The minute hand of a watch has to follow the train, yet slip when the hands are set. This sleeve carries the hand and does both. Levels are in mm from the dial face, minus towards the back.

- Arbor inside: 0.77 across, with a step at -1.10 and its top at 2.25. A groove begins at 0.66 and tapers to 0.71 across at -0.40.
- The arbor gives up to 3 N mm, and setting must not turn it back.
- Minute wheel: 36 teeth, module 0.206, from -0.63 to -1.13, centres 4.94 apart. It turns once in three hours.
- Hour wheel's pipe: bore 1.40, runs round this part from -0.55 to 1.70.
- Minute hand: hole 1.15, underside at 1.90, 0.20 thick.
- It must come off for repair. The shop can mould metal.
- 100,000 a year.

A third of 36 gives 12 teeth, from -1.10 to -0.55. Above them the pipe is 1.35 across at its two ends, where the hour wheel runs, and the hand's seat is 1.16, a press of 0.01 against a shoulder at 1.90.

The slip comes from the pipe itself. Between its bearings it thins to a 1.0 neck, and with a 0.80 bore the wall is only 0.1. Two shallow dents inside, 0.76 apart at level 0.55, spread by 0.01 over the arbor's 0.77 head and settle in the groove. Its taper draws the sleeve down onto the step. I estimate a grip of 1.5 N mm, half of what the arbor can give. A punch on the neck can adjust it, and samples must confirm it.

Dents in a bore can't be turned. Moulded in 420 stainless steel, they form where two core pins meet. The piece is then hardened, and its neck, bearings and seat are ground.

CAD program (CadQuery, mm):

```python
"""Cannon pinion. The arbor's head spreads two dents in the thin neck by 0.01, about what the steel springs back from. Behind it they grip by 0.007,
with 1.5 N mm: that drives the hands, and slips when they are set. A punch on the neck adjusts the grip."""

from math import atan2, cos, degrees, dist, hypot, radians, sin
import cadquery as cq


def polar(r, angle, about=(0, 0)):
    return about[0] + r * cos(radians(angle)), about[1] + r * sin(radians(angle))


PLAY = 0.05
CLOSE = 0.03
TIGHT = 0.01
CENTRE = (0, 0)
MINUTE = (-4.45, -2.15)
MOTION = (1.35, 1.15, 1.55)
CANNON_SEAT_D = 0.77
CANNON_Z = -1.1
CANNON_TOP = 2.25
MINUTE_HOLE = 1.15
MINUTE_HAND_Z = 1.9
CANNON_N = 12
MINUTE_N = 36
MOTION_M = 2 * dist(CENTRE, MINUTE) / (CANNON_N + MINUTE_N)
HOUR_Z = -0.55
PIPE_BORE = 1.4  # of the hour wheel's pipe, which runs round this part
CANNON = [(MINUTE_HOLE + TIGHT, CANNON_TOP), (PIPE_BORE - PLAY, MINUTE_HAND_Z), (1, 1.4), (PIPE_BORE - PLAY, -0.3), (0, HOUR_Z)]
CANNON_BORE, DENT_GAP, DENT_Z, DENT_R = CANNON_SEAT_D + CLOSE, CANNON_SEAT_D - TIGHT, 0.55, 4  # the dents are moulded instead of punched


def turned(steps):
    """Revolves steps about the z axis."""
    points = [(d / 2, z) for (d, top), (_, end) in zip(steps, steps[1:]) for z in (top, end)]
    outline = [(0, steps[0][1]), *points, (0, steps[-1][1])]
    return cq.Workplane("XZ").polyline(outline).close().revolve(360, (0, 0), (0, 1))


def ogival(plane, count, module, form):
    """Watch teeth with ogival tips; one lies on +x. Flanks are radial."""
    width, addendum, dedendum = (module * f for f in form)
    r = module * count / 2
    half, root, tip = degrees(width / 2 / r), r - dedendum, r + addendum
    pitch = 360 / count

    # the middle of the arc that leaves the flank tangentially and ends at the tip
    shoulder = polar(r, half)
    chord = degrees(atan2(-shoulder[1], tip - shoulder[0]))
    x, y = polar(dist(shoulder, (tip, 0)) / 2 / cos(radians(chord - half) / 2), (chord + half) / 2, shoulder)
    middle, spread = hypot(x, y), degrees(atan2(y, x))

    outline = plane.moveTo(*polar(root, -half))
    for k in range(count):
        a = k * pitch
        outline = (
            outline.lineTo(*polar(r, a - half))
            .threePointArc(polar(middle, a - spread), polar(tip, a))
            .threePointArc(polar(middle, a + spread), polar(r, a + half))
            .lineTo(*polar(root, a + half))
        )
        if k < count - 1:
            outline = outline.lineTo(*polar(root, a + pitch - half))
    return outline.close()


teeth = ogival(cq.Workplane("XY", origin=(0, 0, CANNON_Z)), CANNON_N, MOTION_M, MOTION).extrude(HOUR_Z - CANNON_Z)

dents = (
    cq.Workplane("YZ")
    .pushPoints([(side * (DENT_GAP / 2 + DENT_R), DENT_Z) for side in (-1, 1)])
    .circle(DENT_R)
    .extrude(CANNON_BORE / 2, both=True)
)
bore = (
    cq.Workplane("XY", origin=(0, 0, CANNON_Z))
    .circle(CANNON_BORE / 2)
    .extrude(CANNON_TOP - CANNON_Z)
    .cut(dents)
)

result = turned(CANNON).union(teeth).cut(bore)
```
